- The inner end of a front suspension arm; the arm swings about it.
- Datum: middle of its length, on the pivot's axis.
- Bushes: one polyurethane top-hat bush pressed into each end, 26 mm outside, with a flange 32 mm across and 3 mm thick against the end face.
- Both bushes turn on a fixed steel sleeve 166 mm long, clamped between two frame plates. The arm must never be clamped with it.
- Arm: a 10 mm steel plate joined along one side, over 68 mm each way from datum.
- Load: 7.2 kN from the arm, square to the axis, in a kerb blow.
- Splashed with water and grit.
- 480 a year.

The bushes fix most of this part. The bore is 26 for their press fit, and 32 outside gives the flanges a full face to bear on. That leaves a 3 mm wall, enough to weld the arm's plate to.

Length matters most. From the 166 mm sleeve I take two 3 mm flanges and 0.6 mm of end float, which leaves 159.4. A saw can't hold that float, so the tube is cut long and both ends are faced on a lathe, with a 0.5 mm chamfer on the outer edge.

If the plate gave no help, 7.2 kN spread between the bushes would bend the tube with about 117 N m. On 1815 mm³ that is 64 MPa. S355 carries it easily and matches a highly loaded welded arm. The bore is masked when the arm is powder coated.

The part in FreeCAD (millimetres):

```python
"""Pivot tube."""

import FreeCAD as App
import Part
from FreeCAD import Vector

PIVOT_SPAN = 170
PIVOT_TUBE_D = 32
BUSH_D = 26
BUSH_FLANGE = 3
LEAD_IN = 0.5
SHIM_T = 2  # at each end of a sleeve; chosen from 1 to 3 thick, the shims take up 2 of welding tolerance each way
PIVOT_SLEEVE_L = PIVOT_SPAN - 2 * SHIM_T
END_FLOAT = 0.6
PIVOT_TUBE_L = PIVOT_SLEEVE_L - 2 * BUSH_FLANGE - END_FLOAT


def turned(profile):
    """A round piece about z from its (radius, z) corners."""
    points = [Vector(r, 0, z) for r, z in profile]
    face = Part.Face(Part.makePolygon(points + points[:1]))
    return face.revolve(Vector(0, 0, 0), Vector(0, 0, 1), 360)


outer = PIVOT_TUBE_D
inner = BUSH_D
length = PIVOT_TUBE_L

rim = [(inner / 2, length / 2), (outer / 2 - LEAD_IN, length / 2), (outer / 2, length / 2 - LEAD_IN)]

result = turned(rim + [(r, -z) for r, z in rim[::-1]])
Part.show(result)
```
